A submersible's two thruster pods are bolted to pads on its hull. This part ties the pads together over the top of the hull, so that a pod's weight is not left to the pads' welds alone.

- Hull: 550 mm outside diameter.
- Pads: one each side, 13 degrees below level. Each has a flat upper face 40 mm from the pad's radial centre line.
- In that face are two M8 threads, 290 mm from the hull's axis along the centre line and 26 mm either side of the part's middle.
- A 3 mm shim goes between part and pad; its thickness sets the tension.
- A fairing's rim crosses the part, 2 mm above the hull.
- Lugs on the hull's crown leave at least 70 mm on each side of the part's middle.
- Pull: 500 N, the weight of one pod in air.
- Seawater, handled by the crew; 25 a year.

The fairing's rim leaves 2 mm over the hull, so this is a strap of 2 mm sheet. It is 316 stainless, which can stay bare in seawater.

Each end is folded outward into a lug that stands parallel to the pad's face, with two 9 mm holes for the M8 screws. The strap is then rolled to the hull's 275 mm radius.

The lugs settle the width. The screws pull about 17 mm above the strap, which bends the fold. At 124 mm wide, 500 N x 17 mm / (124 x 2² / 6) gives about 100 MPa; half the width would bring 316 to its yield point. It still fits between the crown's lugs, with at least 8 mm to spare on each side.

The strap is too limp to hold for milling, so its edges are brushed to a 0.2 mm break.

The model, in CadQuery:

```python
"""Upper band. The hull's axis is Y, with the part's middle at 0. Z runs out along one pad's centre line, so the hull's crown lies towards +X, 13 degrees off it."""

import math
import cadquery as cq


def sin(degrees):
    return math.sin(math.radians(degrees))


def cos(degrees):
    return math.cos(math.radians(degrees))


def polar(radius, degrees):
    return radius * cos(degrees), radius * sin(degrees)


CLEAR = {3: 3.4, 4: 4.5, 5: 5.5, 6: 6.6, 8: 9, 10: 11, 12: 13.5}
BAND_BREAK = 0.2


def hoop(radius, thickness, span, gap, top):
    """A band over span degrees, with a lug turned out at each end: its path, thickness, start and heading."""
    bend, flat = 1.5 * thickness, 7.5 * thickness
    reach = radius + bend + thickness
    short = math.degrees(math.asin((gap + bend + thickness) / math.hypot(reach, flat)) + math.atan2(flat, reach))
    lug = top - reach * cos(short) - flat * sin(short)
    return [lug, (90 - short, bend), flat, (2 * short - span, radius), flat, (90 - short, bend), lug], thickness, (gap, top), -90


HULL_R = 275
BAND_W = 124
BAND_T = 2
POD_DROP = 13
PAD_W = 80
BAND_GAP, BAND_TOP, BAND_SCREW_R, BAND_SCREW_XS = 3, 303, 290, (-26, 26)
UPPER_BAND = hoop(HULL_R, BAND_T, 180 + 2 * POD_DROP, PAD_W / 2 + BAND_GAP, BAND_TOP)


def walk(strip):
    """Point and heading at the start of a strip's right-hand face, and after each of its steps."""
    path, thickness, start, heading = strip
    point = cq.Vector(*start)
    stations = [(point, heading)]
    for step in path:
        if isinstance(step, tuple):
            angle, radius = step
            arm = radius + thickness if angle > 0 else -radius
            point = point + cq.Vector(*polar(arm, heading + 90)) - cq.Vector(*polar(arm, heading + angle + 90))
            heading += angle
        else:
            point = point + cq.Vector(*polar(step, heading))
        stations.append((point, heading))
    return stations


def strip_section(strip):
    path, thickness, _, _ = strip
    stations = walk(strip)
    right = [p for p, _ in stations]
    left = [p + cq.Vector(*polar(thickness, heading + 90)) for p, heading in stations]
    section = cq.Workplane("XZ").moveTo(right[0].x, right[0].y)

    # out along the right-hand face, across the end, and back along the left
    steps = [*path, 0, *reversed(path)]
    for step, p in zip(steps, [*right[1:], *reversed(left)]):
        if isinstance(step, tuple):
            section = section.tangentArcPoint((p.x, p.y), relative=False)
        else:
            section = section.lineTo(p.x, p.y)
    return section.close()


def lug_holes(band, screw_radius, size, offsets):
    """The screw holes in both lugs of a hoop."""
    _, thickness, (_, top), _ = band
    (first, out), *_, (last, back) = walk(band)
    down = top - screw_radius
    spots = [(first + cq.Vector(*polar(down, out)), out), (last - cq.Vector(*polar(down, back)), back)]
    return [
        cq.Workplane(cq.Plane(origin=(p.x, 0, p.y), xDir=(0, 1, 0), normal=(cos(h + 90), 0, sin(h + 90))))
        .pushPoints([(y, 0) for y in offsets])
        .circle(CLEAR[size] / 2)
        .extrude(thickness + 0.5)
        for p, h in spots
    ]


width = BAND_W

band = strip_section(UPPER_BAND).extrude(width / 2, both=True)
ends = band.faces().filter(lambda face: math.isclose(face.Area(), width * BAND_T, rel_tol=1e-6))
band = band.faces("|Y").edges().add(ends.edges("|Y")).chamfer(BAND_BREAK)

for holes in lug_holes(UPPER_BAND, BAND_SCREW_R, 8, BAND_SCREW_XS):
    band = band.cut(holes)

result = band
```
